A track roller runs inside an aluminium block under a cart. The part asked for carries the roller and fixes its position, with no adjustment.

Heights are from the roller's middle plane, upward positive:

- Roller: bore 12 mm, inner ring 19 mm in diameter, from −10 to +10 mm. The ring must be clamped; the outer ring, from 19.1 mm outward, must run free.
- Spacer ring: bore 12.1 mm, from +10 to +13 mm, against the block.
- Block: solid from +13 to its top at +40 mm, and a lower wall from −18 to −11 mm. Both may be bored and tapped to suit. An M6 set screw can reach in from the side at +20 mm.
- The cart covers the block's top, so fitting is from below. Nothing may project under the block.
- Roller load: 300 N sideways and 200 N vertically, acting 17 mm from the roller's axis.

40 a year; dry hall, light dust.

Since only the underside is open, the shaft goes in from below like a shouldered screw. It is turned from 42CrMo4 bar and blackened.

The seat is 11.97 mm in diameter, a sliding fit in the roller. It continues through the spacer to +24 mm, so the block's bore locates it and not the thread. Above a 3 mm neck, an M10 thread 12 mm long pulls it up. The side load acts 13 mm below the bore and the vertical load 17 mm off the axis: 300 x 13 + 200 x 17 = 7.3 N m, or 43 MPa in the seat.

The head is a disc 21.94 mm in diameter and 6.5 mm thick, which fills a 22 mm hole in the lower wall and lies flush. Its nose, 17 mm in diameter, presses on the inner ring only.

A 5 mm hexagon socket takes the key. Its pilot hole is 1.5 mm deeper, for the broach's chips. The set screw bears on the plain seat, so it can't damage the thread.

The part in CadQuery (millimetres):

```python
"""Concentric shaft."""

import math

import cadquery as cq

GRID = 40
BREAK = 0.5  # lead-in on bores and shafts
BASE_H = 40
BEAM_H = 160
TOP = BASE_H + BEAM_H
RAIL_Z = TOP - GRID / 2
CART_Z = TOP + 20
BLOCK_W = 58
BLOCK_TOP = CART_Z - RAIL_Z
BLOCK_LOW = BLOCK_TOP - BLOCK_W
ROLLER_BORE = 12
ROLLER_W = 20
NUT_D = 22
NUT_T = 6.5
NOSE_D = 17
SHAFT_PLAY, SHAFT_THREAD = 0.03, 10
FIXED_SEAT_Z = 24
FIXED_END_Z = 39
FIXED_NECK_D = 7.8
FIXED_NECK_L = 3
FIXED_KEY = 5
HEX_DEPTH = 5
HEX_PILOT_DEPTH = 6.5
HEX_PILOT_OVER = 0.1


def disc_profile():
    """The flush disc in a block's underside, and its nose on the roller's inner ring."""
    r, top = (NUT_D - 2 * SHAFT_PLAY) / 2, BLOCK_LOW + NUT_T
    return [(r - BREAK, BLOCK_LOW), (r, BLOCK_LOW + BREAK), (r, top - BREAK), (r - BREAK, top), (NOSE_D / 2, top), (NOSE_D / 2, -ROLLER_W / 2)]


def thread_end(z, way):
    """The chamfered end of a roller shaft's thread."""
    return [(SHAFT_THREAD / 2, z - way), (SHAFT_THREAD / 2 - 1, z)]


def concentric_profile():
    r = (ROLLER_BORE - SHAFT_PLAY) / 2
    return (disc_profile() + [(r, -ROLLER_W / 2), (r, FIXED_SEAT_Z - BREAK), (r - BREAK, FIXED_SEAT_Z), (FIXED_NECK_D / 2, FIXED_SEAT_Z),
                              (FIXED_NECK_D / 2, FIXED_SEAT_Z + FIXED_NECK_L), (SHAFT_THREAD / 2, FIXED_SEAT_Z + FIXED_NECK_L)] + thread_end(FIXED_END_Z, 1))


shaft = (
    cq.Workplane("XZ")
    .polyline([(0, BLOCK_LOW), *concentric_profile(), (0, FIXED_END_Z)])
    .close()
    .revolve(360, (0, 0, 0), (0, 1, 0))
)

underside = cq.Workplane("XY", origin=(0, 0, BLOCK_LOW))
key = underside.polygon(6, FIXED_KEY / math.cos(math.pi / 6)).extrude(HEX_DEPTH)
# pilot hole, with room for the broach's chips
pilot = underside.circle((FIXED_KEY + HEX_PILOT_OVER) / 2).extrude(HEX_PILOT_DEPTH)

result = shaft.cut(key).cut(pilot)
```
